Four cables pass through the hollow drive of a robot's forearm. They must not touch the shaft, which turns round them at up to 2,750 rpm.

Datum: outer face of a fixed aluminium plate, measured inward along the axis.

- The plate has a 21 mm bore from 0 to 8 mm, then opens out.
- The turning shaft starts at 9 mm, with a 24 mm bore.
- A slow-turning hub follows from 204 to 215 mm, with a 22.5 mm bore.
- The last cable goes in with its 10 × 7 mm plug, beside cables of 6, 6 and 5 mm.
- The part stands still and is fitted from the inside of the plate. It may stand up to 5 mm proud of the outer face.
- No load but the cables' rubbing.
- 400 a year.

Cables will rub inside and a hub will turn on the far end, so the tube is acetal, which is smooth and needs no grease. It is cut from bought tube and turned at the ends.

The bore is 18 mm. That passes the last plug beside the three other cables. The outside is 22 mm, which leaves 1 mm to the shaft all round.

At the plate, an 8 mm seat of 21.08 mm presses lightly into the 21 mm bore. The 22 mm body forms a shoulder on the inside. A barb 21.8 mm across snaps out at the outer face, so the tube is held both ways without a screw.

The far end stops at 214 mm, inside the hub's bore. With 0.25 mm of play there, the hub steadies the tube before it can reach the shaft.

The part in CadQuery (millimetres):

```python
"""Cable tube."""

import cadquery as cq

ROLL_BEARING_WIDTH = 7
ROLL_TAIL_SEAL_WIDTH = 7
PLATE_T = 16
PLATE_SPIGOT_L = 7
PLATE_BEARING_BORE_DEPTH = ROLL_BEARING_WIDTH + 0.3
PLATE_SEAL_BORE_DEPTH = ROLL_TAIL_SEAL_WIDTH + 0.7
TUBE_D, TUBE_BORE, TUBE_L, TUBE_TIGHT, BARB, BARB_L, BARB_PLAY = 22, 18, 214, 0.08, 0.4, 3, 0.2  # the last lead plug passes it beside three cables
PLATE_TUBE_BORE_D = TUBE_D - 1
PLATE_TUBE_BORE_DEPTH = PLATE_T + PLATE_SPIGOT_L
TUBE_SEAT_L = PLATE_TUBE_BORE_DEPTH - PLATE_BEARING_BORE_DEPTH - PLATE_SEAL_BORE_DEPTH

TUBE_SEAT_R, BARB_R = (PLATE_TUBE_BORE_D + TUBE_TIGHT) / 2, PLATE_TUBE_BORE_D / 2 + BARB

# (radius, z), z rising
outside = [
    (TUBE_SEAT_R - 0.3, -BARB_L),
    (BARB_R, -1),
    (BARB_R, -BARB_PLAY),
    (TUBE_SEAT_R, -BARB_PLAY),
    (TUBE_SEAT_R, TUBE_SEAT_L),
    (TUBE_D / 2, TUBE_SEAT_L),
    (TUBE_D / 2, TUBE_L - 0.5),
    (TUBE_D / 2 - 0.5, TUBE_L),
]
inside = [
    (TUBE_BORE / 2 + 0.5, -BARB_L),
    (TUBE_BORE / 2, 0.5 - BARB_L),
    (TUBE_BORE / 2, TUBE_L - 0.5),
    (TUBE_BORE / 2 + 0.5, TUBE_L),
]

tube = (
    cq.Workplane("XZ")
    .polyline([*outside, *inside[::-1]])
    .close()
    .revolve(360, (0, 0, 0), (0, 1, 0))
)

result = tube
```
